The chest vest of our walking exoskeleton gets a patch pocket on its front, for small flat things such as a card. Please design it.

Take the vest's centre line and the height of the hip axis as datum. The vest's front is flat for 65 mm to either side, and curves round the ribs beyond that. Waist buckles reach up to 60 mm, and shoulder buckles come down to 195 mm; hands must get at both. A small tab, 38 x 22 mm, will be sewn on the pocket's face, centred at 155 mm.

It carries next to nothing, but is rubbed by sleeves and wiped down after each session. Twenty a year.

A single flat piece of 2 mm polyester fabric is enough, cut by laser straight from the drawing, with no die. The laser melts the polyester's edge, which keeps it from fraying, so the cut line is the finished edge; I allow no hem, which would make a thick ridge on the chest.

The width is 124 mm. It stays 3 mm inside the flat part of the vest on each side, so the pocket doesn't pucker where the vest starts to curve. The height is 100 mm. Centred 128 mm above the hip axis, it spans 78 to 178 mm, and leaves 18 mm to the waist buckles and 17 mm to the shoulder buckles for fingers.

Corners have a 10 mm radius: the seam turns without a sharp point that sleeves could lift. The tab falls wholly on the cloth, 12 mm below its upper edge.

The model, in OpenSCAD:

```openscad
// Vest pocket. The origin is the middle of its back, on the vest's centre line and 128 mm above the hip axis; y points up and z forward, away from the vest.

$fn = 96;

CLOTH_T = 2;

module centred(w, h, r) {
    offset(r) square([w - 2 * r, h - 2 * r], center = true);
}

linear_extrude(CLOTH_T) centred(124, 100, 10);
```
